A gyro housing lies along a crawler's deck. A plate at its rear end is screwed down; the front end needs a support. Datum: the deck's surface, under the housing's axis.

- Housing: a plastic tube of 130 mm diameter, its axis 68 mm above the deck. It lengthens a little in the sun and must be free to do so.
- Deck: 5 mm aluminium, with two 6 mm holes, 46 mm either side of the axis, for M5 screws from below.
- A hose clamp round the tube starts about 19 mm ahead of these holes.
- Load: half of a 4 kg housing, at 3 g about 60 N, down or sideways.
- Salt spray, surf and sun.
- Only 12 a year.

With 60 N to carry, strength decides nothing here; fit and corrosion do. Acetal needs no coating, keeps the metal deck away from the tube and lets the tube slide as it grows. It must be the black grade, as sun makes plain acetal chalk and crack.

The block is 110 mm wide, 24 mm high and 15 mm thick, milled from sheet. A 130 mm bore centred 68 mm up leaves 3 mm under the tube. The sides rise 48 mm either side of the axis and hold about 95 degrees of the tube's round, which, with the rear plate holding the housing down, is enough against a sideways push. The tube drops in from above.

The screws go where the block is tall. At 46 mm from the axis it is about 22 mm high, so M5 threads 13 mm deep fit without breaking into the bore. The holes lie midway in the thickness, which leaves more than 10 mm between the block and the hose clamp.

CAD program (CadQuery, mm):

```python
"""Gyro saddle. Its origin lies on the deck under the housing's axis, at the block's rear face; y is up, and z runs forward along the tube."""

import cadquery as cq

THREAD_PITCH = {5: 0.8}
TAP_RUNOUT = 2  # pitches of drilled hole under a blind thread


def tap_drill(d):
    return round(d - THREAD_PITCH[d] + 0.01, 1)


def pair(x, y=0):
    return [(-x, y), (x, y)]


GYRO_CAN_D = 130
GYRO_END = 136
SADDLE_W = 110
SADDLE_H = 24
SADDLE_T = 15
GYRO_FOOT_X = 46
SADDLE_HOLE_D, SADDLE_HOLE_DEPTH = 5, 13

saddle = (
    cq.Workplane("XY")
    .box(SADDLE_W, SADDLE_H, SADDLE_T, centered=(True, False, False))
    .moveTo(0, GYRO_END / 2)
    .circle(GYRO_CAN_D / 2)
    .cutBlind(SADDLE_T)
    .copyWorkplane(cq.Workplane("XZ", origin=(0, 0, SADDLE_T / 2)))
    .pushPoints(pair(GYRO_FOOT_X))
    .hole(SADDLE_HOLE_D, SADDLE_HOLE_DEPTH)
    .pushPoints(pair(GYRO_FOOT_X))
    .hole(tap_drill(SADDLE_HOLE_D), SADDLE_HOLE_DEPTH + TAP_RUNOUT * THREAD_PITCH[SADDLE_HOLE_D])
)

result = saddle
```
